- An M5 screw passes down through a hollow aluminium rail, 80 mm high with 1.5 mm walls, and pulls a cast frame above it and a landing-leg fitting below it together.
- This part keeps the screw from squashing the rail.
- It goes in from below through the lower wall, stands on the leg fitting at the rail's underside, and bears on the inside of the upper wall.
- The screw is tightened to about 4.5 kN.
- The rail's side wall is 5 mm from the screw's axis.
- Eight in each drone, 240,000 a year.

From the rail's underside to the inside of its upper wall is 80 - 1.5 = 78.5 mm, and that is the length. The side wall allows a radius below 5 mm. I take 8 mm outside, which leaves 1 mm, and a 6 mm bore for the M5 screw.

That gives 22 mm² of metal, so 4.5 kN presses it with about 205 MPa. 6061-T6 would yield near 275 MPa, too close for a screw that may be overtightened; 7075-T6 yields at more than twice the stress. It won't buckle either: the Euler load for this length is near 16 kN.

The shape is a plain tube, so it is sawn from stock and tumbled to take off the burrs. The ends have to be square, since they carry the whole clamp load.

The model, in build123d:

```python
"""Crush sleeve."""

from build123d import *

RAIL_H = 80
RAIL_WALL = 1.5
CRUSH_D = 8
CRUSH_WALL = 1


def facing(at, z, x=None):
    return Plane(origin=at, z_dir=z, x_dir=x)


def outline(points, radius=0):
    """A polygon; a third number rounds that corner."""
    with BuildSketch() as sketch:
        Polygon(*[p[:2] for p in points], align=None)
        for p in points:
            if r := p[2] if len(p) > 2 else radius:
                fillet(sketch.vertices().sort_by_distance((*p[:2], 0))[0], r)
    return sketch.sketch


def turned(profile, on=Plane.XY, mode=Mode.ADD):
    """Revolves (radius, height) points about a plane's normal."""
    return revolve(on * (Plane.XZ * outline(profile).face()), Axis(on.origin, on.z_dir), mode=mode)


def drill(holes):
    """Cuts holes with their drill points; threads are plain at the major diameter."""
    tools = []
    for h in holes:
        r, thread = (h.ream or h.d) / 2, [(h.tap / 2, 0), (h.tap / 2, h.thread), (h.d / 2, h.thread)]
        section = outline([(0, 0), *(thread if h.tap else [(r, 0)]), (r, h.depth), (0, h.depth + 0.3 * h.d)])
        tools.append(facing(h.at, h.along) * Solid.revolve(Plane.XZ * section.face(), 360, Axis.Z))
    add(tools, mode=Mode.SUBTRACT)


d = CRUSH_D
wall = CRUSH_WALL
z0 = 0
z1 = RAIL_H - RAIL_WALL
holes = ()

with BuildPart() as piece:
    turned([(d / 2 - wall, z0), (d / 2, z0), (d / 2, z1), (d / 2 - wall, z1)])
    if holes:
        drill(holes)

result = piece.part
```
